Under a quadcopter's lower board run two 10 mm carbon tubes that carry the battery and a camera; this part holds a tube at one point through a rubber grommet. Take the board's underside as datum. The tube's axis is 12.5 mm below it. The board has two 2.9 mm holes, 7 mm to either side of the tube's line, for M2.5 screws from above, and a 4 mm hole between them through which a grub screw is turned down onto the tube. Threads are brass sleeves, 4 mm long and 3.5 mm across without the knurl, which sinks into the wall. The grommet has a neck of 15 mm diameter and 7 mm length, with a flat 7 mm above the tube's axis that must not turn. A hard landing pulls down with about 50 N. Outdoor use, 80,000 pieces a year.

Three threads and a round seat in a small block suggest a moulding. I choose glass-filled nylon, which holds heat-set sleeves well. The mould opens along the tube, so the eye needs no slide; one slide forms the flat top and the three sleeve holes.

The shape is a D: flat against the board, round below. It is 7 mm thick, twice the sleeve's diameter, which leaves 1.75 mm of wall on each side of a sleeve and fits the grommet's neck. The width is 21 mm, leaving 3 mm beside the 15 mm eye. There 50 N makes only 50/(2 × 3 × 7) = 1.2 MPa of direct tension.

The top of the eye is cut flat by 0.5 mm to match the grommet, so the rubber cannot turn and close off the grub screw. The middle hole runs right through into the eye; the outer two stop at 5 mm. Lead-ins of 0.3 mm ease the grommet and sleeves in.

The part in build123d (millimetres):

```python
"""Hanger. A D-shaped eye. Its flat top, at z = 0, has two sleeves for screws and one for the grub screw."""

from build123d import *

DRAFT = 1
SLEEVE_D = 3.5
SLEEVE_HOLE_DEPTH = 5
LEAD_IN = 0.3
HANGER_SCREW_PITCH = 14
RAIL_D = 10
RAIL_DROP = 12.5
HANGER_W, HANGER_T, HANGER_EYE = 21, 2 * SLEEVE_D, 15
EYE_FLAT = 0.5  # at the top of the eye and of the grommet's neck, keeps the grommet's hole under the grub screw


def drafted(sketch, plane, depth, angle=DRAFT):
    """The sketch laid on the plane and drawn out to one side with draft. A negative angle widens it."""
    solids, pull = [], plane if depth > 0 else plane.reverse()
    for face in sketch.faces():
        prism = Solid.extrude(plane * face, plane.z_dir * depth)
        walls = [f for f in prism.faces() if abs(f.normal_at().dot(plane.z_dir)) < 0.01]
        solids.append(prism.draft(walls, pull, angle))
    return solids


def parted(sketch, plane, depth, angle=DRAFT):
    """The same to both sides of a parting plane."""
    return drafted(sketch, plane, depth, angle) + drafted(sketch, plane, -depth, angle)


def sleeve_hole(depth=SLEEVE_HOLE_DEPTH):
    """The room of a sleeve under z = 0, with its lead-in."""
    r = SLEEVE_D / 2
    with BuildPart() as hole:
        with BuildSketch(Plane.XZ):
            Polygon((0, -depth), (r, -depth), (r, -LEAD_IN), (r + LEAD_IN, 0), (0, 0), align=None)
        revolve(axis=Axis.Z)
    return hole.part


HANGER_SLEEVES = [Pos(0, way * HANGER_SCREW_PITCH / 2) for way in (-1, 0, 1)]


def eye(diameter, length):
    """The room of a straight seat along z, with a lead-in at both ends."""
    r, z = diameter / 2, length / 2
    with BuildPart() as room:
        with BuildSketch(Plane.XZ):
            Polygon((0, -z), (r + LEAD_IN, -z), (r, LEAD_IN - z), (r, z - LEAD_IN), (r + LEAD_IN, z), (0, z), align=None)
        revolve(axis=Axis.Z)
    return room.part


with BuildPart() as hanger:
    with BuildSketch(mode=Mode.PRIVATE) as outline:
        with Locations((0, -RAIL_DROP)):
            Circle(HANGER_W / 2)
            Rectangle(HANGER_W, RAIL_DROP + 1, align=(Align.CENTER, Align.MIN))
    add(parted(outline.sketch, Plane.YZ, HANGER_T / 2))
    split(bisect_by=Plane.XY, keep=Keep.BOTTOM)
    with BuildPart(mode=Mode.SUBTRACT):
        with Locations(Location((0, 0, -RAIL_DROP), (0, 90, 0))):
            add(eye(HANGER_EYE, HANGER_T))
        split(bisect_by=Plane.XY.offset(HANGER_EYE / 2 - EYE_FLAT - RAIL_DROP), keep=Keep.BOTTOM)
    with Locations(*HANGER_SLEEVES[::2]):
        add(sleeve_hole(), mode=Mode.SUBTRACT)
    add(sleeve_hole(RAIL_DROP - RAIL_D / 2), mode=Mode.SUBTRACT)

result = hanger.part
```
